A pool cleaner's brush comes in two halves on one line, and their inner ends need a bearing point between them. This part holds an 8 x 40 mm centre-grooved pin of stainless steel, on which both halves turn at 167 rpm; drag at the blades is about 6 N a half. From the pin's axis, y runs rearward and z up. The brush housing's back wall is 2.8 mm thick. Its front face stands at y 52 up to z 8, then slopes forward to y 32 at z 50. It has a slot 5.6 wide from z -11 to -2, and at y 32, z 55 a boss with a pilot for a 3.5 mm screw, reached from the front. The rollers' ends leave 12.4 mm between them, and their blades reach a radius of 50.5. The brush must come out forwards for service. Under water, in sun when parked; 40,000 a year.

The loads are small, but the part sits in a narrow gap and has to come out with the brush. I make it a thin bracket in ASA, parted in its middle plane so both sides are alike.

Its body is 9 mm wide at most, with a 2.8 mm web in the middle and a rim round the edge: an I-section, stiff sideways without thick plastic. A 14 mm boss, 11.8 long, holds the pin. Its bore tightens to 7.9 mm in the middle, so the pin is pressed in and stands out about 14 mm on each side for the rollers.

At the back a hook 5 mm wide enters the housing's slot and rises 4 mm behind the wall. The bracket goes in low, lifts, and is then held by a single screw above. The screw clamps a 3.5 mm pad at the bottom of a 7.2 mm well that opens forward, so one screwdriver frees the bracket once the brush pinions are out.

The model, in FreeCAD:

```python
"""Brush support. x across, y rearward, z up, from the floor under the front axle: the pin's axis is at y -58.1, z 49.8."""

import FreeCAD as App
import Part
from FreeCAD import Vector
from math import cos, radians, sin, tan

WALL = 2.8
GAP = 0.3
DRAFT = 1
SLIGHT = 0.6
CLEAR = 1.1
SMALL_SCREW = 3.5
FRONT_R = 104
FRONT_AXLE = (0, FRONT_R)
WET_M = 1.5
RING_Z = 120
PINION_Z = 14
MESH_R = WET_M * (RING_Z - PINION_Z) / 2
BRUSH_ANGLE = -137
TUBE_X = 8.5
FLANGE_T = 2.3
SUPPORT_W = 9
BRUSH_PIN = (8, 40)
SUPPORT_SCREW_Z, SUPPORT_PAD, SUPPORT_HOOK_Z, SUPPORT_HOOK = 105, 3.5, 48, 4
MOUTH_BACK = [(-6.5, -10), (-6.5, 63, 20), (-26, 100, 8), (-26, 170)]


def polar(centre, r, angle):
    return centre[0] + r * cos(radians(angle)), centre[1] + r * sin(radians(angle))


def lean(rise, angle=DRAFT):
    return rise * tan(radians(angle))


BRUSH_AXIS = polar(FRONT_AXLE, MESH_R, BRUSH_ANGLE)
SIDES = (1, -1)
X = Vector(1, 0, 0)
Y = Vector(0, 1, 0)


def outline(x, corners):
    """The closed wire through the corners (y, z), rounded where they have a radius."""
    marks = []
    for a, b, c in zip([corners[-1], *corners], corners, [*corners[1:], corners[0]]):
        p = Vector(x, *b[:2])
        if len(b) < 3:
            marks.append([p])
            continue
        back, on = (Vector(x, *a[:2]) - p).normalize(), (Vector(x, *c[:2]) - p).normalize()
        half = back.getAngle(on) / 2
        reach = b[2] / tan(half)
        marks.append([p + back * reach, p + (back + on).normalize() * (b[2] / sin(half) - b[2]), p + on * reach])
    edges = []
    for m, following in zip(marks, [*marks[1:], marks[0]]):
        if len(m) > 1:
            edges.append(Part.Arc(*m).toShape())
        if (m[-1] - following[0]).Length > 1e-6:
            edges.append(Part.makeLine(m[-1], following[0]))
    return Part.Wire(edges)


def shifted(corners, by):
    """The outline moved to its left."""
    moved = []
    for a, b, c in zip([corners[-1], *corners], corners, [*corners[1:], corners[0]]):
        left = [Vector(p[1] - q[1], q[0] - p[0], 0).normalize() for p, q in ((a, b), (b, c))]
        step = (left[0] + left[1]) * (by / (1 + left[0].dot(left[1])))
        turn = 1 if left[0].cross(left[1]).z > 0 else -1
        moved.append((b[0] + step.x, b[1] + step.y, *(max(r - turn * by, 0.3) for r in b[2:])))
    return moved


def slab(x, corners, depth, draft):
    """An extrusion along x that narrows by the draft as it leaves its plane."""
    far = shifted(corners, lean(abs(depth), draft))
    return Part.makeLoft([outline(x, corners), outline(x + depth, far)], True, True)


def post(at, way, length, d, draft=0):
    """A round boss or hole that narrows by the draft as it leaves its root."""
    if draft:
        return Part.makeCone(d / 2, d / 2 - lean(length, draft), length, at, way)
    return Part.makeCylinder(d / 2, length, at, way)


def socket_for(at, way, d, depth):
    """Half of the pin's bore: from its tight end it widens by the draft to d + 0.08 at the mouth, with a lead-in."""
    r = d / 2 + 0.04
    neck = r - lean(0.8, SLIGHT)
    bore = Part.makeCone(r - lean(depth, SLIGHT), neck, depth - 0.8, at, way)
    return bore.fuse(Part.makeCone(neck, r + 0.6, 0.8, at + way * (depth - 0.8), way))


y, z = BRUSH_AXIS
low, high = MOUTH_BACK[1][0], MOUTH_BACK[2][0]
edge = [(low, z - 30), (low, 58), (high, 97.5), (high, 110), (high - 12, 110, 4), (y - 30, z + 12, 30), (y - 30, z - 30, 28)]
pin = Vector(0, y, z)
reach = TUBE_X - FLANGE_T - GAP

right, left = [slab(0, edge, s * SUPPORT_W / 2, 2) for s in SIDES]
support = right.fuse(left).removeSplitter()
support = support.cut([slab(s * SUPPORT_W / 2, shifted(edge, WALL), -s * (SUPPORT_W - WALL) / 2, 2) for s in SIDES])
support = support.multiFuse([post(pin, X * s, reach, BRUSH_PIN[0] + 6, DRAFT) for s in SIDES]).removeSplitter()
support = support.cut([socket_for(pin, X * s, BRUSH_PIN[0] - 0.07, reach) for s in SIDES])

# it hooks into the brush housing below, and is screwed from the front above
back, neck = low + WALL + 0.2, SUPPORT_HOOK_Z - 0.1
hook = [(low - 1, neck - 5), (back + 2.6, neck - 5), (back + 2.6, neck + SUPPORT_HOOK), (back + 0.5, neck + SUPPORT_HOOK), (back, neck), (low - 1, neck)]
screw = Vector(0, high, SUPPORT_SCREW_Z)
support = support.multiFuse([
    Part.Face(outline(-2.5, hook)).extrude(X * 5),
    post(screw, -Y, 13, 11.6),
]).removeSplitter()
support = support.cut([
    post(screw, -Y, SUPPORT_PAD, CLEAR * SMALL_SCREW),
    post(screw - Y * SUPPORT_PAD, -Y, 30, 7.2, -SLIGHT),
])

result = support.removeSplitter()
Part.show(result)
```
